A robot's turret turns a full circle, and a swinging dog in the base has to end that turn at either side. Please design the dog; we need 200 a year.

Take the pivot's axis as datum. The pin is 36 in diameter, and the dog has 32.75 between the washer behind it and the pin's head. It swings 21° to either side of upright, until a flank rests on the end of a 40 mm crush cup whose axis passes 90 from the pivot. A striker with a 12 mm nose radius then bears on the opposite flank, 100 from the pivot. If the cup folds, at 106 kN, the striker's contact moves out to about 120 and the cup's to about 100.

The housing's floor is 40 below the pivot and the turret's underside 173 above it. The dog lies open to workshop dust and isn't lubricated.

The worst moment is the end of an overrun, with the cup nearly flat. The striker then pushes with 106 x 90 / 120 = 80 kN, about 20 mm beyond the cup, which bends the dog with 1.6 kN m. At the cup it is about 47 mm wide and 31.75 thick, so the stress is 1,600,000 / 11,700 = 137 MPa. Wear plate of 450 HB bears that with ease, and its hard flanks resist the nose and the cup's rim.

The outline tapers from a 34 mm radius at the pivot to 18 mm at the tip, 150 mm away. The tip still reaches past the last contact, and upright it passes 5 mm under the turret.

I cut it by plasma from plate, so both flanks come straight from the torch. Only the pivot hole is drilled on a mill, to 36.5 mm: a loose fit that keeps swinging with dust in it. The plate leaves 1 mm of side play.

CAD program (CadQuery, mm):

```python
"""Stop dog."""

import math
import cadquery as cq

CENTRE = (0, 0)


def polar(r, angle, about=CENTRE):
    return about[0] + r * math.cos(math.radians(angle)), about[1] + r * math.sin(math.radians(angle))


STOP_HUB_R = 34
STOP_TIP_R = 18
STOP_LENGTH = 150
STOP_THICK = 31.75
STOP_FLOAT = 0.5
STOP_PIN_D = 36

tip = (0, STOP_LENGTH)
angle = math.degrees(math.asin((STOP_HUB_R - STOP_TIP_R) / STOP_LENGTH))

result = (
    cq.Workplane("XY")
    .moveTo(*polar(STOP_HUB_R, angle))
    .lineTo(*polar(STOP_TIP_R, angle, tip))
    .threePointArc(polar(STOP_TIP_R, 90, tip), polar(STOP_TIP_R, 180 - angle, tip))
    .lineTo(*polar(STOP_HUB_R, 180 - angle))
    .threePointArc(polar(STOP_HUB_R, 270), polar(STOP_HUB_R, angle))
    .close()
    .extrude(STOP_THICK)
    .faces(">Z")
    .workplane(origin=(0, 0, 0))
    .hole(STOP_PIN_D + STOP_FLOAT)
)
```
